Two linear modules cross at right angles in a gantry, and this part joins their connection plates face to face. The origin is the middle of its rear face; x is level, y upright.

- Behind: a plate 276 wide and 200 high, with M8 threads at x = ±85, y = 0 and ±76, and 6 mm dowels standing at x = ±85, y = 40.
- In front: a plate and module 145 wide, the plate 260 high, with M8 threads at x = ±47, y = ±118, and 6 mm dowels standing at x = ±25, y = 95.
- All dowels stand 8 mm proud.
- Both neighbours must seat flat.
- The front module arrives with this part already on it, and must then be bolted to the one behind without being taken apart.
- It hangs 90 kg, with a reversing moment of 310 Nm about x.
- 200 gantries a year, one in each.

Access to the screws sets the outline. The six screws into the rear plate stand at x = ±85, beyond the front module's edge at 72.5, so they are driven from the front with that module in place. The four into the front plate stand at y = ±118, above and below the rear plate's 100, and go in from behind. A plate of 195 × 270 mm covers both patterns.

It is milled from 6061-T6 plate, 15 mm thick. M8 heads lie in counterbores 8.5 mm deep, below the faces, with 6.5 mm of metal under them. The corners carry no screws, so they are cut off by 30 mm.

Each pair of dowels enters one reamed hole and one slot of 8 × 6.02 mm, both 9 mm deep. The hole locates and the slot only sets the angle, so small errors in spacing don't jam the joint.

The part in CadQuery (millimetres):

```python
"""Adapter plate. x and y run from its middle, and z forward from its rear face. The Y plate is the one behind it, the Z plate the one in front."""

import cadquery as cq

CLEARANCE = {8: 9}
COUNTERBORE = {8: 14}
DOWEL_SLOT = (8, 6.02)  # length and width, for an ISO 2338 dowel of 6


def hole_and_slot(level, spots, depth):
    """For two dowels that stand in another piece: the reamed hole locates, and the slot clocks and takes up the scatter of their distance."""
    first, second = spots
    return (
        cq.Workplane("XY", origin=(0, 0, level))
        .pushPoints([first])
        .circle(6 / 2)  # H7
        .pushPoints([second])
        .slot2D(*DOWEL_SLOT)
        .extrude(depth)
    )


def pair(a, b):
    return [(-a, b), (a, b)]


def four(a, b):
    return [(i * a, j * b) for j in (-1, 1) for i in (-1, 1)]


WIDTH, HEIGHT, THICKNESS = 195, 270, 15
CORNER = 30
Y_SCREWS = (85, 76)
Z_SCREWS = (47, 118)
Y_DOWEL = 40
Z_DOWEL = (25, 95)
PLATE_CORNER = 2
SUNK = 8.5
DOWEL_DEPTH = 9

ADAPTER_Y_SCREWS = four(*Y_SCREWS) + pair(Y_SCREWS[0], 0)
ADAPTER_Y_DOWELS = pair(Y_SCREWS[0], Y_DOWEL)
ADAPTER_Z_SCREWS = four(*Z_SCREWS)
ADAPTER_Z_DOWELS = pair(*Z_DOWEL)

plate = (
    cq.Workplane("XY")
    .box(WIDTH, HEIGHT, THICKNESS, centered=(True, True, False))
    .edges("|Z")
    .chamfer(CORNER)
    .edges("|Z")
    .fillet(PLATE_CORNER)
)

# Y plate screws
plate = (
    plate.faces(">Z")
    .workplane(origin=(0, 0, 0))
    .pushPoints(ADAPTER_Y_SCREWS)
    .cboreHole(CLEARANCE[8], COUNTERBORE[8], SUNK)
)

# Z plate dowels
plate = plate.cut(hole_and_slot(THICKNESS - DOWEL_DEPTH, ADAPTER_Z_DOWELS, DOWEL_DEPTH))

# Y plate dowels
plate = plate.cut(hole_and_slot(0, ADAPTER_Y_DOWELS, DOWEL_DEPTH))

# Z plate screws
plate = (
    plate.faces("<Z")
    .workplane(origin=(0, 0, 0))
    .pushPoints(ADAPTER_Z_SCREWS)
    .cboreHole(CLEARANCE[8], COUNTERBORE[8], SUNK)
)

result = plate
```
